The rear end of a paint robot's forearm: it joins the elbow shaft and encloses five motors. Datum: the elbow axis; x forward, y left, z up.

- Shaft: flange face Ø132 at y 120, with a Ø50 spigot pointing outward. It brings 4,000 N·m at peak.
- The upper arm's head, radius 136 about the axis and 110 to each side, turns below the housing.
- Front: a bulkhead at x 372, 300 wide, z 54 to 353. Its motors reach back to x 143.
- A cable harness enters from below at x 0, y 64, through a 50 mm grommet.
- A circuit board inside, 110 × 80, must be reachable from behind and above.
- The inside is purged at up to 50 mbar against solvent vapour.
- Its weight loads the shoulder.
- 300 a year.

This is a closed, light box with a strong corner, so I cast it in A356 in sand, round one core, with 9 mm walls.

The strong corner is an ear on the left, 30 mm thick, from y 120 to 150. It takes the shaft's spigot, eight M10 screws and four 12 mm dowels on a 110 mm circle. The dowels alone can carry the peak: 4,000 / (4 × 0.055) = 18 kN each, or 101 MPa on 15 mm of aluminium.

The underside is hollowed to a radius of 138, which leaves 2 mm over the arm's head. The harness hole opens through it.

The front is open for the motors, which come in on their bulkhead, and its rim is thick enough for M10 threads and two locating pins. The upper rear corner is cut off at 40° and has a window of 176 × 172 mm, so the board can come out with its lid. Both openings are milled flat to hold the purge air.

The model, in build123d:

```python
"""Elbow housing."""

from collections import namedtuple
from functools import cache
from math import acos, atan2, cos, degrees, hypot, radians, sin
from build123d import *

STOCK, DRAFT, LEAST_DRAFT, GASKET = 3, 1.2, 1.02, 1  # machining stock and draft of the castings; cover gaskets
Metric = namedtuple("Metric", "pitch core clear sink head key")
METRIC = {3: Metric(0.5, 2.5, 3.4, 6.2, 5.5, 2.5), 4: Metric(0.7, 3.3, 4.5, 7.6, 7, 3), 5: Metric(0.8, 4.2, 5.5, 9.5, 8.5, 4),
          6: Metric(1, 5, 6.6, 11, 10, 5), 8: Metric(1.25, 6.8, 9, 15, 13, 6), 10: Metric(1.5, 8.5, 11, 18, 16, 8),
          12: Metric(1.75, 10.2, 13.5, 20, 18, 10), 16: Metric(2, 14, 17.5, 26, 24, 14), 20: Metric(2.5, 17.5, 22, 33, 30, 17)}
Dowel = namedtuple("Dowel", "piece d length tight free")  # ISO 2338 and its reamed holes
DOWEL = Dowel("Dowel", 8, 20, 7.98, 8.03)
LARGE_DOWEL = Dowel("Large dowel", 12, 30, 11.97, 12.02)
Screws = namedtuple("Screws", "d length seats kind", defaults=["ISO4762"])
AXES = {"X": Vector(1, 0, 0), "Y": Vector(0, 1, 0), "Z": Vector(0, 0, 1)}


def across(axis, at):
    """The sketch plane across an axis: (y, z) for X, (x, z) for Y, (x, y) for Z."""
    return {"X": Plane.YZ.offset(at), "Y": Plane.XZ.offset(-at), "Z": Plane.XY.offset(at)}[axis]


def toward(side):
    return AXES[side[1]] * (1 if side[0] == "+" else -1)


def seats(side, at, points):
    """Places on a face that looks toward side."""
    return [Plane(across(side[1], at).from_local_coords(tuple(p)), z_dir=toward(side)).location for p in points]


def polar(radius, angle, centre=(0, 0)):
    return centre[0] + radius * cos(radians(angle)), centre[1] + radius * sin(radians(angle))


def bolt_circle(radius, count, first=0, centre=(0, 0)):
    return [polar(radius, first + 360 * k / count, centre) for k in range(count)]


def grid(us, vs):
    return [(u, v) for u in us for v in vs]


def paired(points, about=0):
    """Each point, and its mirror image about u = about."""
    return [(about + side * u, v) for u, v in points for side in (1, -1)]


def carried(frame, screws):
    return screws._replace(seats=[frame * seat for seat in screws.seats])


def tangent(a, b):
    """The outward normal, in degrees, of the straight from circle a to circle b."""
    return degrees(atan2(b[1] - a[1], b[0] - a[0]) - acos(max(-1, min(1, (a[2] - b[2]) / hypot(b[0] - a[0], b[1] - a[1])))))


def outline(circles, inset=0):
    """The face that a belt encloses on its way anticlockwise round circles (u, v, radius); a negative radius is a hollow."""
    circles = [(u, v, r - inset) for u, v, r in circles]
    edges = []
    for before, here, after in zip(circles[-1:] + circles, circles, circles[1:] + circles[:1]):
        come, go, r = tangent(before, here), tangent(here, after), here[2]
        if r:
            sweep = (go - come) % 360 if r > 0 else -((come - go) % 360)
            edges.append(Edge.make_three_point_arc(*(polar(r, come + sweep * t, here) for t in (0, 0.5, 1))))
        edges.append(Edge.make_line(polar(r, go, here), polar(after[2], go, after)))
    return Face(Wire(edges))


def rounded(*corners):
    """The circles of an anticlockwise polygon with filleted corners (u, v, radius)."""
    circles = []
    for before, here, after in zip(corners[-1:] + corners, corners, corners[1:] + corners[:1]):
        come, go = (Vector(here[:2]) - Vector(before[:2])).normalized(), (Vector(after[:2]) - Vector(here[:2])).normalized()
        turn = come.cross(go).Z
        centre = Vector(here[:2]) + (go - come) * (here[2] / abs(turn))
        circles.append((centre.X, centre.Y, here[2] if turn > 0 else -here[2]))
    return circles


def oblong(u0, u1, v0, v1, r=0):
    return rounded((u0, v0, r), (u1, v0, r), (u1, v1, r), (u0, v1, r))


def rectangle(u0, u1, v0, v1, r=0):
    return outline(oblong(u0, u1, v0, v1, r))


def disc(d, centre=(0, 0)):
    return Face(Wire.make_circle(d / 2, Plane((*centre[:2], 0))))


def polygon(points):
    return Face(Wire.make_polygon([tuple(p) for p in points]))


def chamfered(profile):
    """The points of a turned section; a corner (radius, z, size) is chamfered."""
    points = []
    for before, here, after in zip(profile[-1:] + profile, profile, profile[1:] + profile[:1]):
        if len(here) == 2:
            points.append(here)
        else:
            points += [polar(here[2], degrees(atan2(p[1] - here[1], p[0] - here[0])), here) for p in (before, after)]
    return points


def section(profile):
    return Plane.XZ * polygon(chamfered(profile))


def ring(bore, outside, z0, z1, edge=0):
    return [(*p, edge) if edge and p[0] else p for p in ((bore / 2, z0), (outside / 2, z0), (outside / 2, z1), (bore / 2, z1))]


def block(sketch, axis, start, end, draft=0, edge=0):
    """A sketch extruded along an axis; it narrows toward its end by the draft, and edge rounds that end."""
    plane = across(axis, start)
    with BuildPart() as body:
        extrude(sketch, abs(end - start), dir=(0, 0, 1), taper=draft)
        if edge:
            fillet(body.edges().group_by(Axis.Z)[-1], edge)
    return plane.location * (body.part if plane.z_dir.dot(AXES[axis]) * (end - start) > 0 else body.part.mirror(Plane.XY))


def turned(profile):
    with BuildPart() as body:
        revolve(section(profile), Axis.Z)
    return body.part


def cut(*solids):
    add(list(solids), mode=Mode.SUBTRACT)


def pad(*sizes, **form):
    add(block(*sizes, **form))


def pocket(*sizes, **form):
    cut(block(*sizes, **form))


def bore(seat, d, depth, lead=0.5):
    """A seat with a lead-in, down from a place."""
    cut(seat * turned([(0, -depth), (d / 2, -depth), (d / 2, -lead), (d / 2 + lead, 0), (0, 0)]))


def drill(places, d, depth, above=0, pointed=False):
    tool = turned([(0, -depth - 0.3 * d * pointed), *ring(0, d, -depth, above)[1:]])
    cut(*(place * tool for place in places))


def tap(screws, grip, through=0):
    """Tapped holes that begin grip under the heads: blind, or through a wall of that thickness."""
    size, r = METRIC[screws.d], screws.d / 2
    end = screws.length + 1.5 * size.pitch
    floor = end + 2 * size.pitch
    blind = [(0, -floor - 0.3 * size.core), (size.core / 2, -floor), (size.core / 2, -end), (r, -end), (r, -grip), (0, -grip)]
    tool = turned(ring(0, screws.d, -grip - through, -grip) if through else blind)
    cut(*(seat * tool for seat in screws.seats))


def dowel_seats(places, dowel=DOWEL):
    """Reamed holes that hold dowels, in the piece under a joint."""
    drill(places, dowel.tight, dowel.length / 2)
    drill(places, dowel.d - 0.2, dowel.length / 2 + 1.5)


GROMMET_D = 50
COVER_FLANGE = 8


def flank(side, y, points, out=1):
    """Places on the left (1) or right (-1) side that look outward (1) or inward (-1)."""
    return seats("+Y" if side * out > 0 else "-Y", side * y, points)


ARM_HALF = 110
HEAD_R = 136
CRANK_LAG = 22
HARNESS_Y = 64
LAGGING = Rot(0, CRANK_LAG, 0)
EAR_INSIDE = 120
ELBOW_HALF = 150
SHAFT_SPIGOT = 50
ELBOW_GRIP = 5.5
ELBOW_HOLES = bolt_circle(55, 12)
ELBOW_SCREWS = Screws(10, 25, seats("-Z", EAR_INSIDE - ELBOW_GRIP, ELBOW_HOLES[1::3] + ELBOW_HOLES[2::3]))
ELBOW_DOWELS = seats("-Z", EAR_INSIDE, ELBOW_HOLES[::3])  # they alone bear the peak torque, with 18 kN each
ALONG_Y = Rot(-90, 0, 0)
ELBOW_PARTING = 134
ELBOW_FRONT = 372
ELBOW_TOP = 358
ELBOW_BACK = -112
ELBOW_WALL = 9
CAP_SLOPE = 40
CAP = Pos(-10, 8, 270) * Rot(0, -CAP_SLOPE, 0)
ELBOW_PLAN = [(ELBOW_FRONT - 13, 68, 22), (ELBOW_FRONT - 13, ELBOW_TOP - 22, 22), (93, ELBOW_TOP - 30, 30), (ELBOW_BACK + 30, 181, 30), (ELBOW_BACK + 22, 142, 22), (0, 0, -HEAD_R - 2), (139, 90, 22)]
EAR_PLAN = [(0, 0, 88), (108, 52, -16), (150, 90, 22), (60, 230, 30), (ELBOW_BACK + 32, 181, 30)]
ELBOW_MOUTH = oblong(-120, 120, 78, 340, 55)
ELBOW_RIB, RIB_RISE = [(236, 268, 10), (236, 336, 10)], 4
CAP_BOLTS = grid((-91, 91), (-89, 89))
ELBOW_CAP_SCREWS = Screws(6, 20, seats("+Z", GASKET + COVER_FLANGE, CAP_BOLTS))
BULKHEAD_SCREWS = Screws(10, 30, seats("+X", ELBOW_FRONT + 9, paired([(128, 76), (135, 216), (135, 272), (124, 330)])))
BULKHEAD_DOWELS = seats("+X", ELBOW_FRONT, paired([(135, 244)]))
SIDE_PLUGS = Screws(8, 8, seats("+Y", ELBOW_HALF, [(126, 325), (175, 156)]), "ISO7380")


def elbow_waist(inset):
    """The step by which the housing's right side narrows toward the back."""
    return block(polygon([(-200, inset - ARM_HALF - 2), (92 + inset / 3, inset - ARM_HALF - 2), (200 + inset / 3, inset - ELBOW_HALF - 10), (-200, inset - ELBOW_HALF - 10)]), "Z", -50, 400)


@cache
def elbow_housing_outside():
    with BuildPart() as housing:
        pad(outline(ELBOW_PLAN), "Y", ELBOW_PARTING, -ELBOW_HALF, DRAFT, edge=12)
        cut(elbow_waist(0))
        pad(outline(ELBOW_PLAN), "Y", ELBOW_PARTING, ELBOW_HALF, 3, edge=10)
        front = ELBOW_FRONT + 5.8
        pocket(polygon([polar(300, -90 - LEAST_DRAFT, (front, ELBOW_PARTING)), (2 * front, 0), polar(30, 93, (front, ELBOW_PARTING)), (front, ELBOW_PARTING)]), "Z", 0, 400)
        pad(outline(EAR_PLAN), "Y", ELBOW_PARTING, ELBOW_HALF, 3, edge=6)
        pad(outline(EAR_PLAN), "Y", ELBOW_PARTING, EAR_INSIDE - STOCK, 3)
        pad(outline(ELBOW_RIB), "Y", ELBOW_PARTING, ELBOW_HALF + RIB_RISE, 5, edge=3)
    return housing.part


@cache
def elbow_housing_room():
    inside = ELBOW_HALF - ELBOW_WALL
    with BuildPart() as room:
        pad(outline(ELBOW_PLAN, ELBOW_WALL), "Y", inside, -inside, DRAFT, edge=4)
        cut(elbow_waist(ELBOW_WALL))
        pocket(rectangle(-200, 200, 0, 400), "X", ELBOW_FRONT - 24, 420)
        cut(CAP * block(rectangle(-200, 200, -200, 200), "Z", -14, 50))
        pad(outline(ELBOW_MOUTH), "X", ELBOW_FRONT - 30, ELBOW_FRONT + 20)
        add(CAP * block(rectangle(-88, 88, -86, 86, 30), "Z", -20, 20))
        pad(disc(GROMMET_D, (0, HARNESS_Y)), "Z", HEAD_R - 10, HEAD_R + 25)
    return room.part


with BuildPart() as housing:
    add(elbow_housing_outside())
    cut(elbow_housing_room())
    split(bisect_by=across("X", ELBOW_FRONT), keep=Keep.BOTTOM)
    split(bisect_by=Plane(CAP), keep=Keep.BOTTOM)
    pocket(disc(134), "Y", ARM_HALF, EAR_INSIDE)
    bore(flank(1, EAR_INSIDE, [(0, 0)], -1)[0], SHAFT_SPIGOT, ELBOW_HALF - EAR_INSIDE)
    tap(carried(LAGGING * ALONG_Y, ELBOW_SCREWS), ELBOW_GRIP)
    dowel_seats([LAGGING * ALONG_Y * place for place in ELBOW_DOWELS], LARGE_DOWEL)
    tap(BULKHEAD_SCREWS, 9, through=25)
    dowel_seats(BULKHEAD_DOWELS)
    tap(carried(CAP, ELBOW_CAP_SCREWS), GASKET + COVER_FLANGE, through=15)
    tap(SIDE_PLUGS, 0, through=ELBOW_WALL + 1)

result = housing.part
```
